The sideboard, a period piece at 1:12, stands on four short legs. Datum is the leg's inner corner at floor level, with x and y pointing outward and z up. The cabinet's underside is at z = 21, with a mortise 4.1 mm square and 3.4 deep, centred at x = y = 2 and relieved at its corners. On the front legs an apron's end, 3 mm thick and 7 high, is glued against one inner face just under the cabinet, between 3 and 6 mm from the corner; it is the x = 0 face on one leg and the y = 0 face on the other. The leg may reach 10.5 mm outward in x and y. It takes 10 N downward, or 10 N sideways at 1 mm above the floor. The yearly need is 12,000, and carved work is expected.

One leg can serve all four corners if it is symmetrical about its diagonal, so I cut the same S-curve from two sides of a square cherry stick. The grain runs along the leg, which matters at the 4.2 mm ankle.

A sideways push of 10 N acts 20 mm below the shoulder. The tenon, 4 mm square and 3 long, then sees 200 / 10.7 = 19 MPa even without help from the shoulder, against about 85 for cherry. The top of the ankle, 7.5 mm above the push, sees about 6 MPa.

The knee swells to 8 mm and the foot turns out again over a flat sole. Both inner faces are flat near the top, so either can take the apron. The arrises are rounded to 1 mm, except the inner one. Short cuts about 1.3 mm wide outline a leaf on the knee's outer faces. The tenon is flush with the inner faces, and being square it aims the knee outward.

The model, in FreeCAD:

```python
"""Leg. Inner faces on x = 0 and y = 0; the same S-curve is cut from the front and from the end."""

import math

import FreeCAD as App
import Part
from FreeCAD import Vector

LEG_H, LEG_SQUARE = 21, 8
LEG_OUTER = [(5.9, 0), (7.2, 1.7), (5.4, 4), (5.7, 8.5), (8.3, 16.8), (6.6, LEG_H)]  # S-curve's corners: outward, upward
LEG_OUTER_R = [1.5, 3.5, 10, 5]  # toe, instep, shin, knee
LEG_INNER = [(1.8, 0), (1.1, 1.7), (1.6, 10.5), (0, 13.5), (0, LEG_H)]
LEG_INNER_R = [2, 5, 3]  # heel, hollow, foot of the flat that takes the apron
ARRIS_R = 1
GOUGE_D = 1.5
GOUGE_CUTS = [  # axes of the leaf's cuts on each outer face of a knee
    [(3.2, 8.2, 15.3), (3.8, 7.3, 12.6)],
    [(5, 7.1, 11.6), (6.8, 6.8, 11)],
    [(6, 8.1, 14.8), (7.8, 7.8, 14.2)]]
TENON, TENON_L = 4, 3  # square, flush with the inner faces


def leg_profile():
    """Outer and inner S-curve, joined at the sole and at the top."""
    corners = [Vector(x, 0, z) for x, z in LEG_OUTER + LEG_INNER[::-1]]
    radii = [0] + LEG_OUTER_R + [0, 0] + LEG_INNER_R[::-1] + [0]
    edges = []
    start = corners[0]
    for i in range(1, len(corners)):
        corner, radius = corners[i], radii[i]
        if radius == 0:
            edges.append(Part.LineSegment(start, corner).toShape())
            start = corner
            continue
        back = (corners[i - 1] - corner).normalize()
        ahead = (corners[(i + 1) % len(corners)] - corner).normalize()
        half = back.getAngle(ahead) / 2
        setback = radius / math.tan(half)
        arc_start = corner + back * setback
        arc_mid = corner + (back + ahead).normalize() * (radius / math.sin(half) - radius)
        arc_end = corner + ahead * setback
        edges.append(Part.LineSegment(start, arc_start).toShape())
        edges.append(Part.Arc(arc_start, arc_mid, arc_end).toShape())
        start = arc_end
    edges.append(Part.LineSegment(start, corners[0]).toShape())
    return Part.Face(Part.Wire(edges))


def gouge_cuts():
    """The cuts that outline a leaf over the knee: those on its +y face, and those on its +x face."""
    return [[Vector(*p) for p in cut] for cut in GOUGE_CUTS], [[Vector(y, x, z) for x, y, z in cut] for cut in GOUGE_CUTS]


def gouge(start, end):
    """Round-ended cutter along the axis from start to end."""
    axis = (end - start).normalize()
    inward = axis.cross(axis.cross(Vector(1, 1, 0))).normalize()
    r = GOUGE_D / 2
    k = r * math.sqrt(0.5)
    tail, tip = start - axis * r, end + axis * r
    side_start, side_end = start + inward * r, end + inward * r
    outline = Part.Wire([
        Part.Arc(tail, start - axis * k + inward * k, side_start).toShape(),
        Part.LineSegment(side_start, side_end).toShape(),
        Part.Arc(side_end, end + axis * k + inward * k, tip).toShape(),
        Part.LineSegment(tip, tail).toShape(),
    ])
    return Part.Face(outline).revolve(start, axis, 360)


profile, (front_cuts, end_cuts) = leg_profile(), gouge_cuts()
front = profile.translated(Vector(0, -2 * LEG_SQUARE, 0)).extrude(Vector(0, 4 * LEG_SQUARE, 0))
side = front.rotated(Vector(0, 0, 0), Vector(0, 0, 1), 90)
leg = front.common(side)
arrises = [
    e for e in leg.Edges
    if abs(e.Vertexes[0].Z - e.Vertexes[-1].Z) > 1e-3
    and max(e.CenterOfMass.x, e.CenterOfMass.y) > LEG_SQUARE / 2  # all but the inner arris
]
leg = leg.makeFillet(ARRIS_R, arrises)
for start, end in front_cuts + end_cuts:
    leg = leg.cut(gouge(start, end))
tenon = Part.makeBox(TENON, TENON, TENON_L, Vector(0, 0, LEG_H))

result = leg.fuse(tenon).removeSplitter()
Part.show(result)
```
